- Drive wheel rim of an 80 kg outdoor robot; 300 a year.
- Datum: z runs outward along the axle from the robot's middle.
- Hub: face of 80 mm diameter at z = 226; a 35.95 mm pilot passes outward to z = 238; four M8 threads on a 60 mm circle.
- Tyre: foam-filled, 230 x 60, middle at z = 220, for a 140 mm seat. It doesn't stretch. Its beads, 50 mm wide overall, must be squeezed to 45 between two 155 mm flanges.
- Inner flange: a loose ring, drawn on by eight M4 screws on a 132 mm circle.
- Load: 300 N, three times that at kerbs; torque 17 N m, 45 at peak.
- Room: nothing beyond z = 256.
- Wet, gritty roads.

The tyre has to slide on from the inner side, so only the outer flange is part of the rim. Seat, flange, disc and pilot bore are all round about one axis, which makes this a lathe part, in 6061-T6 with a powder coat.

The beads' squeezed width puts the inner end at z = 197.5 and the flange's face at 242.5. A 3 mm taper at the inner end leads the tyre on. The barrel is 8 mm thick, from 124 to 140 mm, so the M4 threads on their 132 mm circle have 2 mm of metal on each side, and 1 mm outside them at the taper's end.

The disc is 7 mm thick. Inside 76 mm it is 5, which sinks the M8 heads by 2 mm. Its 36 mm bore centres on the hub's pilot with 0.05 mm of play. A powder coat of only 0.06 mm would bring the bore down to 35.88 mm, too small for the pilot, and under the M8 screws it would creep and let them slacken. So the bore, the face on the hub, the seats of the M8 heads and the M4 threads are masked before coating.

Seven three-cornered windows take out about 40 g. The webs between them are still 27 mm wide. At 45 N m they see less than 1 MPa of shear.

The model, in CadQuery:

```python
"""Rim."""

import math
import cadquery as cq

TRACK = 440
RIM_D, RIM_SEAT, RIM_BARREL, RIM_FACE = 155, 140, 131, 249
FLANGE_BORE = 124
FLANGE_SCREWS = (132, 8)
BEAD_W, BEAD_SQUEEZE = 50, 5  # the flanges clamp the tyre's beads by a tenth, and so carry the torque
BEAD_Z = [(TRACK + way * (BEAD_W - BEAD_SQUEEZE)) / 2 for way in (-1, 1)]
DISC_Z = (226, 233)
RIM_WINDOWS, WINDOW_START, WHEEL_BOLTS, WHEEL_BOLT_START = 7, 92, 60, 28
PITCH = {2: 0.4, 2.5: 0.45, 3: 0.5, 4: 0.7, 5: 0.8, 6: 1, 8: 1.25, 10: 1.5, 12: 1.5}
CLEAR = {2: 2.4, 2.5: 2.9, 3: 3.4, 4: 4.5, 5: 5.5, 6: 6.6, 8: 9}
DRILL_POINT = 140


def tan(degrees):
    return math.tan(math.radians(degrees))


def cos(degrees):
    return math.cos(math.radians(degrees))


def sin(degrees):
    return math.sin(math.radians(degrees))


def circle_of(d, count, start=45):
    """Points on a bolt circle."""
    return [(d / 2 * cos(start + 360 * k / count), d / 2 * sin(start + 360 * k / count)) for k in range(count)]


def turned(profile):
    """A solid of revolution about z through (diameter, z) or (diameter, z, radius)."""
    points = [(d / 2, z) for d, z, *_ in profile]
    sketch = cq.Sketch().polygon(points + points[:1])
    for d, z, *radius in profile:
        if radius:
            sketch = sketch.vertices(cq.selectors.NearestToPointSelector((d / 2, z, 0))).fillet(radius[0]).reset()
    return cq.Workplane("XZ").placeSketch(sketch).revolve(360, (0, 0, 0), (0, 1, 0))


def tapped(d, depth):
    """A blind thread going up from z = 0, over a core hole three pitches deeper."""
    core = round(d - PITCH[d], 1)
    floor = depth + 3 * PITCH[d]
    return turned([(0, 0), (d, 0), (d, depth), (core, depth), (core, floor), (0, floor + core / 2 / tan(DRILL_POINT / 2))])


(back, front), (inner, bead), outer = DISC_Z, BEAD_Z, RIM_FACE
rim = turned([(FLANGE_BORE, inner), (RIM_SEAT - 2, inner), (RIM_SEAT, inner + 3), (RIM_SEAT, bead), (RIM_D, bead), (RIM_D, outer, 1.5),
              (RIM_BARREL + 13, outer, 3), (RIM_BARREL, outer - 9, 3), (RIM_BARREL, front, 1.5), (80, front), (76, front - 2), (36, front - 2),
              (36, back + 0.5), (37, back), (FLANGE_BORE, back)])

window = (
    cq.Workplane("XY", origin=(0, 0, back))
    .polyline([(41, 0), (61, -16), (61, 16)])
    .close()
    .extrude(front - back)
    .edges("|Z")
    .fillet(3.2)
)
for k in range(RIM_WINDOWS):
    rim = rim.cut(window.rotate((0, 0, 0), (0, 0, 1), WINDOW_START + 360 * k / RIM_WINDOWS))

bolts = (
    cq.Workplane("XY", origin=(0, 0, back))
    .pushPoints(circle_of(WHEEL_BOLTS, 4, WHEEL_BOLT_START))
    .circle(CLEAR[8] / 2)
    .extrude(front - back)
)
rim = rim.cut(bolts)

thread = tapped(4, 12)
for x, y in circle_of(*FLANGE_SCREWS):
    rim = rim.cut(thread.translate((x, y, inner)))

result = rim
```
